We need the cover that closes the rod end of an air cylinder, and guides and seals its 12 mm rod. Measure from the body's front face, rearwards.

The body offers a 34 mm seat that begins at 4.1 mm, behind a wider mouth and a lead-in, and ends at a shoulder at 7.6 mm; behind it the wall is 33 mm across. A 2 mm air hole enters that wall at 8.1 mm and must stay open. A circlip 1.5 mm thick, its front at 1.6 mm, keeps the cover in. While closed for fitting, the circlip leaves 23.6 mm clear.

The cover carries a wrapped bush 12 × 14 × 6, a rod seal 12 × 18 × 3.6 with a wiper 14.2 mm across and 0.9 mm long, and an O-ring 31.5 × 1.5. The piston's soft stop, 14 to 21 mm across, lands at 9.2 mm with up to 3 kN. Proof pressure is 15 bar. The cover may stand 4 mm out of the body. Yearly need: 20,000.

Seal, bush and body seat must share one axis, so I turn the rim, the bush seat and the seal groove in one chucking from 6061-T6 bar. The boss face follows in a second, and the piece is anodised.

Along the rod I need 0.9 mm for the wiper, 4 for the seal groove, 0.8 for a wall and 6 for the bush: 11.7 mm. Only 9.2 mm lies inside the body, so a boss stands 2.5 mm out. It is 23 mm across with a root radius of 0.2 mm, which stays inside the closed circlip's 23.6 mm.

The flange is 33.94 mm across and 4.3 mm long, which leaves 0.2 mm of play at the shoulder so that the circlip goes in. The O-ring groove's root is 31.6 mm across, for a 20% squeeze. Behind the flange the cover narrows to 28 mm, so air from the hole has a 2.5 mm gap all round.

The model, in CadQuery:

```python
"""Front cover. Boss face at z = 0, the inner face at z = COVER_L."""

import cadquery as cq

LIP = 1.6  # from the body's front face to the circlip; shorter than in DIN 472, it still bears four times the soft stop's 3 kN
SEAT_D = 34
CLIP_T = 1.5
COVER_D = SEAT_D - 0.06
LEAD = 0.3  # edges that go first into a bore
BREAK = 0.2  # edges of turned pieces
ROOT_R = 0.4  # their inside corners
ORING_CORD = 1.5
ORING_ROOT, ORING_SLOT = 31.6, 2  # 20% squeeze
FRONT_LAND = 1.5
INNER_LAND = 0.8
FRONT_FLANGE = FRONT_LAND + ORING_SLOT + INNER_LAND
BOSS_D, BOSS_PROUD = 23, 2.5
BOSS_CHAMFER, BOSS_ROOT_R = 0.4, 0.2  # a small root, which the circlip's lugs clear
SPIGOT_D, SPIGOT_L = 28, 1.8  # the front cover's inner step, round which the air passes
WIPER_D, WIPER_L = 14.2, 0.9
GLAND_D, GLAND_L = 18, 4  # the rod seal's groove
THROAT_D = 12.4  # between the seal and the bush
BUSH_D = 14
BUSH_L = 6
FRONT_FLANGE_AT = LIP + CLIP_T
FRONT_STOP_AT = FRONT_FLANGE_AT + FRONT_FLANGE + SPIGOT_L
BOSS_L = BOSS_PROUD + FRONT_FLANGE_AT
COVER_L = BOSS_PROUD + FRONT_STOP_AT


def rims(part, diameter, z):
    """The circular edges of that diameter at that height."""
    return part.edges("%CIRCLE").filter(lambda e: abs(2 * e.radius() - diameter) < 1e-3 and abs(e.Center().z - z) < 1e-3)


def disc(diameter, length, z):
    """A cylinder on the axis that starts at that height."""
    return cq.Workplane("XY", origin=(0, 0, z)).circle(diameter / 2).extrude(length)


cover = (
    disc(BOSS_D, BOSS_L, 0)
    .union(disc(COVER_D, FRONT_FLANGE, BOSS_L))
    .union(disc(SPIGOT_D, FRONT_FLANGE + SPIGOT_L, BOSS_L))
)
cover = rims(cover, BOSS_D, BOSS_L).fillet(BOSS_ROOT_R)
cover = rims(cover, SPIGOT_D, BOSS_L + FRONT_FLANGE).fillet(ROOT_R)

oring_groove = (
    cq.Workplane("XY", origin=(0, 0, BOSS_L + FRONT_LAND))
    .circle(ORING_ROOT / 2 + ORING_CORD)
    .circle(ORING_ROOT / 2)
    .extrude(ORING_SLOT)
)
cover = (
    cover.cut(oring_groove)
    .cut(disc(THROAT_D, COVER_L, 0))
    .cut(disc(WIPER_D, WIPER_L, 0))
    .cut(disc(GLAND_D, GLAND_L, WIPER_L))  # rod seal groove
    .cut(disc(BUSH_D, BUSH_L, COVER_L - BUSH_L))  # bush seat, H7
)

for diameter, z, size in (
    (BOSS_D, 0, BOSS_CHAMFER),
    (SPIGOT_D, COVER_L, BOSS_CHAMFER),
    (BUSH_D, COVER_L, BOSS_CHAMFER),
    (COVER_D, BOSS_L + FRONT_FLANGE, LEAD),
    (COVER_D, BOSS_L, BREAK),
    (WIPER_D, 0, BREAK),
):
    cover = rims(cover, diameter, z).chamfer(size)

result = cover
```
